A motor leaves the works without its cable harness, and the harness's opening must stay shut to IP65 until the robot builder fits his own gland plate. Design the piece that shuts it.

The opening is 31.4 mm across, in a flat aluminium face. An O-ring of 36 x 2 mm lies round it in a groove 1.5 mm deep that reaches 41.4 mm across. Two blind M4 threads lie 30 mm either side of the opening's centre. The face under the piece is bare metal, and the piece must be earthed through it. It comes off once, with a hand tool. We need 4,000 a year.

A flat plate is enough, since the groove is in the other part. I laser cut it from 5052-H32 sheet, which resists weather and needs no tool of its own.

It measures 46 x 74 mm with 14 mm corners. The width laps the O-ring's groove by 2.3 mm on each side, and the length leaves 7 mm beyond each screw's centre. The screws lie outside the ring, so their 4.5 mm holes need no seal.

At 3 mm thick it presses the ring down 0.5 mm, a quarter of its cord, between screws 60 mm apart. The top is painted. The underside stays bare, which gives the O-ring a clean face and earths the plate.

The model, in build123d:

```python
"""Gland cover. The origin is on the motor's axis, so the opening's centre lies at x = -38; the underside is at z = 0."""

from build123d import *

GLAND_X = -38
GLAND_PLATE = (46, 74, 14)
GLAND_PITCH = 60
GLAND_T = 3.04
CLEARANCE = {4: 4.5, 5: 5.5, 6: 6.6}
GLAND_SCREWS = [(GLAND_X, side * GLAND_PITCH / 2) for side in (1, -1)]


def discs(d, places=((0, 0),)):
    with BuildSketch() as sketch:
        with Locations(*places):
            Circle(d / 2)
    return sketch.sketch


with BuildPart() as cover:
    with BuildSketch():
        with Locations((GLAND_X, 0)):
            RectangleRounded(*GLAND_PLATE)
        add(discs(CLEARANCE[4], GLAND_SCREWS), mode=Mode.SUBTRACT)
    extrude(amount=GLAND_T)

result = cover.part
```
